A motor's neck, 72 mm across, stands up into a centrifuge's cold, wet chamber and needs a cover that keeps water from its upper bearing. Heights count from the neck's top face. A 24 mm shaft turns in the middle at up to 4,500 rpm; a slinger on it has a downward hollow of 31 mm diameter between +7 and +15. The neck offers four M4 threads at radius 31, on the diagonals, and an M3 thread at the same radius in front for a sensor, whose 3 mm lead must get down outside the neck. On the bearing's outer ring lies a wave washer, 51.6 mm outside and 43.5 mm inside; the cover must hold it down, level with the neck's top face, against its 100 N.

A rubber bellows with a 94 mm lip grips the cover between −26 and −38, and a foam ring with a 93 mm hole grips it from −48 downward. 200 a year.

I turn the cover from acetal rod: it does not corrode, and it insulates the warm neck from the chamber. At 200 a year a mould isn't worth its price.

The 96 mm outside stretches both rubber lip and foam, and the skirt runs down to −58 so that the foam has 10 mm to grip. Inside, a step of 72.2 mm centres the cover on the neck. Below that the bore opens to 88 mm, which leaves 8 mm round the neck for the sensor's lead; it enters by a 5 mm hole at radius 40.

Round the shaft a thin rim rises to +14, into the slinger's hollow. It leaves 1 mm to the shaft, to the slinger's skirt and to its roof, so water would have to climb 7 mm to get in. Acetal creeps under a screw head. The four fixing holes are therefore 6.1 mm wide, for headed steel sleeves that take the clamping force through the 5 mm top. The top's flat underside holds the wave washer down. Its 100 N press the acetal up against the sleeves' four 9 mm heads, 138 mm² in all, with 0.7 MPa, which is too little for creep to matter.

CAD program (build123d, mm):

```python
"""Motor cover."""

from math import cos, radians, sin
from build123d import *

UP = (0, 0, 1)
CUT = Mode.SUBTRACT
CLEAR = {2: 2.4, 3: 3.4, 4: 4.5, 5: 5.5, 6: 6.6, 8: 9, 10: 11, 20: 22}  # clearance holes
AXIS_Y = 318
DECK_Z = 475
MOUNT_H = 30
FLANGE_Z = DECK_Z + MOUNT_H
FLANGE_T = 8
MOTOR_L = 130
STATOR_SEAT = 30
SHIELD_T, SPIGOT, NECK_R, NECK_H = 10, 3, 36, 87
HOUSING_TOP = FLANGE_Z + FLANGE_T
HOUSING_Z = HOUSING_TOP - MOTOR_L
SHIELD_Z, NECK_Z = HOUSING_Z - SHIELD_T, HOUSING_TOP + NECK_H
SHAFT_Z = SHIELD_Z - 32
COVER_R, COVER_T, COVER_H, COVER_SCREW_R, SENSOR_WAY_R, SENSOR_TAB = 48, 5, 63, 31, 40, 8
SENSOR_WAY = 5
SLEEVE_HOLE = 6.1
COVER_BORE = 26
WEIR_R = 14.5
WEIR_H = 9


def seats(points, out):
    """Places whose z points along out: where screw heads bear, or holes start."""
    return [Plane(tuple(p), z_dir=out).location for p in points]


def ring(r, turns, z=0, about=(0, 0)):
    return [(about[0] + r * cos(radians(a)), about[1] + r * sin(radians(a)), z) for a in turns]


AXIS = (0, AXIS_Y)
DIAGONALS = (45, 135, 225, 315)
AT_STATOR, AT_SHAFT, AT_COVER = (Pos(*AXIS, z) for z in (HOUSING_Z + STATOR_SEAT, SHAFT_Z, NECK_Z))
COVER_SCREWS = seats(ring(COVER_SCREW_R, DIAGONALS, NECK_Z + COVER_T, AXIS), UP)
SENSOR_SCREW = seats([(0, AXIS_Y - COVER_SCREW_R, NECK_Z + COVER_T + SENSOR_TAB)], UP)


def rods(points, d, length, along=UP, mode=Mode.ADD):
    add([Solid.make_cylinder(d / 2, length, Plane(tuple(p), z_dir=along)) for p in points], mode=mode)


def holes(places, d, own=Location(), depth=12, skip=0):
    """Holes under the given places, in a piece that stands at own."""
    add([Solid.make_cylinder(d / 2, depth, Plane(own.inverse() * at * Pos(Z=-skip - depth))) for at in places], mode=CUT)


def turned(profile, mode=Mode.ADD):
    """Revolves (r, z) points about z; a third number rounds that corner."""
    with BuildSketch(Plane.XZ) as half:
        rounded_outline(profile)
    revolve(half.sketch, Axis.Z, mode=mode)


def rounded_outline(corners, mode=Mode.ADD):
    """A polygon in the sketch; a third number rounds that corner."""
    face = Face(Wire.make_polygon([c[:2] for c in corners]))
    for x, y, r in (c for c in corners if len(c) > 2):
        face = face.fillet_2d(r, [face.vertices().sort_by_distance((x, y, 0))[0]])
    add(face if face.normal_at().Z > 0 else -face, mode=mode)


COVER_PROFILE = [(COVER_BORE / 2, 0), (NECK_R + 0.1, 0), (NECK_R + 0.1, -SPIGOT), (COVER_R - 4, -SPIGOT), (COVER_R - 4, COVER_T - COVER_H), (COVER_R - 1, COVER_T - COVER_H), (COVER_R, COVER_T - COVER_H + 2),
                 (COVER_R, COVER_T - 3), (COVER_R - 3, COVER_T), (WEIR_R, COVER_T), (WEIR_R, COVER_T + WEIR_H), (COVER_BORE / 2, COVER_T + WEIR_H)]

with BuildPart() as cover:
    turned(COVER_PROFILE)
    holes(COVER_SCREWS, SLEEVE_HOLE, AT_COVER)
    holes(SENSOR_SCREW, CLEAR[3], AT_COVER, SENSOR_TAB + COVER_T + 1)
    rods([(0, -SENSOR_WAY_R, -SPIGOT)], SENSOR_WAY, COVER_T + SPIGOT, mode=CUT)

result = cover.part
```
